This cover hides an L-shaped aluminium bar that carries a powered arm out over the wearer's shoulder; 20 a year are needed, for indoor use. Take the upright hinge axis at the bar's top face as datum: the bar is 30 mm wide and has M4 threads 70 and 135 mm out, a hub 46 mm across rises 16 mm round the axis, and on it a 32 mm sensor cap reaches 32 mm, with a 3 mm lead leaving rearward at 24 mm. The bar turns down at its outer end to a horizontal joint 120 mm below the datum, which the cover must also hide from outside; there a moving bolt head sweeps past up to 226 mm out, and the arm's own housing leaves the cover 250 mm. The heads of the cap's two screws reach 20.7 mm. A fixed cover overhangs the hinge, and this one swings beneath it: its lower edge there is 27.4 mm above the datum, its inner wall 28.2 mm from the axis, with its near end 84° from the bar's middle line when the bar is swung fully forward, and a 12 mm post of it stands 59 mm from the axis, 42.5° from the bar's middle line when the bar is swung fully back.

The cover carries only itself, but it hangs far out from two screws. I print it in PA12 and paint it. Its roof is 3.5 mm thick because the whole outer face hangs from it, and the upright walls are 2 mm.

It is a shell rather than a box. Roof and outer face have rims only 10 mm deep, so the moving joint stays open from the side. The outer face stands 240 mm out and its rim reaches in to 230, which leaves 4 mm to the bolt head. Rims of 13 mm would leave 1 mm, and that is too little: the screw holes give 0.25 mm, the print 0.3 mm, and a bar bent 0.3° off moves the joint 0.6 mm, 1.15 mm in all. At the foot the rim is cut away over 52 mm.

Two hollow 12 mm posts stand on the bar, and their screws go in from above. The nose has an inner radius of 24 mm, 1 mm clear of the hub. It lies 70 mm beyond the nearer of two screws that stand 65 mm apart, so 0.25 mm of play in each hole can swing it 0.8 mm aside. With 0.3 mm for the print it may then touch the hub, which does no harm, as the two turn together. Housing the cap would make the roof taller, so the cap comes through a 36 mm hole, with a 6 mm slot for its lead. From the nose the plan widens to 78 mm. It does so only by 110 mm out, and so its side passes the fixed cover's post by 2.6 mm when the bar is swung fully back, and the end of that cover's inner wall by 1.5 mm when it is swung fully forward. At the post the screw holes of the two covers give 0.7 mm and their prints 0.3 mm each, 1.3 mm in all. At the wall this cover's holes give 0.8 mm and the prints 0.6 mm, and the fixed cover's own holes can close the rest. So this cover's screws are tightened with the cap in the middle of its hole, and then the fixed cover's with the bar swung fully forward and the wall standing clear. Full width at 85 mm and a nose 1 mm larger in radius would leave only 0.6 mm at the post and 0.4 mm at the wall. The outer top corner is bevelled.

CAD program (build123d, mm):

```python
"""Front cover."""

import math
from functools import cache
from build123d import *

COVER_WALL = 2
COVER_ROOF = 3.5
CLEARANCE = {3: 3.4, 4: 4.5, 5: 5.5, 6: 6.6}
BAR = 10
HINGE_GAP = 1.6
CAP_D = 32
REAR_BAR_Z = 580
FRONT_BAR_Z = REAR_BAR_Z + BAR + HINGE_GAP
COVER_WIDTH, COVER_RIM, COVER_BEVEL, COVER_TIP = 78, 10, (52, 44), 14  # a deeper rim would come too near the moving bolt head
FRONT_COVER, FRONT_COVER_POSTS = (240, 627, 460), (70, 135)  # reach, top, foot
COVER_FLAT = 35
RIM_FLAT = 80
X, Y, Z = Vector(1, 0, 0), Vector(0, 1, 0), Vector(0, 0, 1)
CUT = Mode.SUBTRACT
UPRIGHT = (Align.CENTER, Align.CENTER, Align.MIN)


def polar(r, angle, centre=(0, 0)):
    return centre[0] + r * math.cos(math.radians(angle)), centre[1] + r * math.sin(math.radians(angle))


def spot(at, way, x=None):
    """A place whose z points along way."""
    return Location(Plane(origin=at, z_dir=way, x_dir=x))


def post(d, at, way, length, mode=Mode.ADD):
    with Locations(spot(at, way)):
        Cylinder(d / 2, length, align=UPRIGHT, mode=mode)


def bore(d, at, way, length):
    post(d, at, way, length, CUT)


def block(xs, ys, zs, mode=Mode.ADD, r=0, along=Axis.Z):
    """A box between its limits, with the edges along one axis rounded."""
    box = Solid.make_box(*(abs(b - a) for a, b in (xs, ys, zs)), Plane(origin=[min(v) for v in (xs, ys, zs)]))
    add(box.fillet(r, box.edges().filter_by(along)) if r else box, mode=mode)


def prism(face, start, end, plane=Plane.XY, mode=Mode.ADD):
    """The outline, laid on the plane, from start to end along its normal."""
    extrude(plane.offset(start) * face, end - start, dir=plane.z_dir, mode=mode)


def polygon(*points):
    return Face(Wire.make_polygon(points))


def belt(*discs):
    """The outline of a belt laid anticlockwise round discs (x, y, radius): radius 0 is a corner, a negative one a hollow."""
    pairs = list(zip(discs, discs[1:] + discs[:1]))
    normals = [math.degrees(math.atan2(b[1] - a[1], b[0] - a[0]) - math.acos((a[2] - b[2]) / math.dist(a[:2], b[:2]))) for a, b in pairs]
    edges = []
    for (a, b), before, now in zip(pairs, normals[-1:] + normals, normals):
        turn = (now - before) % 360 if a[2] > 0 else -((before - now) % 360)
        if a[2]:
            edges.append(Edge.make_three_point_arc(*[polar(a[2], before + turn * t, a) for t in (0, 0.5, 1)]))
        edges.append(Edge.make_line(polar(a[2], now, a), polar(b[2], now, b)))
    return Face(Wire(edges))


FRONT = Plane(origin=(0, 0, 0), x_dir=X, z_dir=-Y)  # outlines in (x, z); the normal points to -y


def cover_profile(reach, top, foot, inset, fall=0, depth=None):
    """An arch cover's side, in (out from the hinge axis, z), with its bevelled corner; fall lowers the roof toward that corner, and is 0 here."""
    lean, drop = inset * math.tan(math.pi / 8), depth or inset
    return polygon((-60, foot - 1), (reach - inset, foot - 1), (reach - inset, top - fall - COVER_BEVEL[1] - lean), (reach - COVER_BEVEL[0] - drop * math.tan(math.pi / 8), top - fall - drop),
                   (RIM_FLAT if depth else COVER_FLAT, top - drop), (-60, top - drop))


def cover_plan(reach, nose, inset):
    """From above: it narrows to a round nose about the hinge axis, early enough to pass the fixed cover's post and inner wall."""
    half = COVER_WIDTH / 2 - inset
    return belt((0, 0, nose - inset), (half, 110, 0), (half, reach + 1, 0), (-half, reach + 1, 0), (-half, 110, 0))


def cover_face(top, foot, inset):
    """From outside: the leg ends in two bevels."""
    half, tip, low = COVER_WIDTH / 2 - inset, COVER_TIP - 0.6 * inset, foot + inset
    return polygon((tip - half, low), (half - tip, low), (half, low + tip), (half, top + 1), (-half, top + 1), (-half, low + tip))


def arch_cover(reach, top, foot, nose, inset, fall=0):
    with BuildPart() as body:
        prism(cover_profile(reach, top, foot, inset, fall), -COVER_WIDTH, COVER_WIDTH, Plane.YZ)
        prism(cover_plan(reach, nose, inset), foot - 2, top + 2, mode=Mode.INTERSECT)
        prism(cover_face(top, foot, inset), -reach - 2, 70, FRONT, Mode.INTERSECT)
    return body.part


def cover_post(x, y, seat, top):
    """A hollow post from a cover's roof down to its bar."""
    post(12, (x, y, seat), Z, top - 1 - seat)
    bore(CLEARANCE[4], (x, y, seat), Z, 4)
    bore(8.5, (x, y, seat + 4), Z, top - seat + 4)


@cache
def make_front_cover():
    """x rearward, y out, z up; the origin is on the upright hinge axis, 601.6 below the bar's top face."""
    reach, top, foot = FRONT_COVER
    outer, room = arch_cover(*FRONT_COVER, 26, 0), arch_cover(reach, top + COVER_WALL - COVER_ROOF, foot, 26, COVER_WALL)
    with BuildPart() as cover:
        add(outer)
        add(room, mode=CUT)
        prism(cover_profile(*FRONT_COVER, COVER_RIM), -COVER_WIDTH, COVER_WIDTH, Plane.YZ, CUT)
        block((-26, 26), (reach - COVER_RIM, reach - COVER_WALL), (foot - 1, foot + COVER_TIP), CUT)
        bore(CAP_D + 4, (0, 0, top - COVER_ROOF), Z, COVER_ROOF)
        block((0, 30), (-3, 3), (top - 6, top), CUT)  # for the sensor's lead
        for y in FRONT_COVER_POSTS:
            cover_post(0, y, FRONT_BAR_Z + BAR, top)
    return cover.part


result = make_front_cover()
```
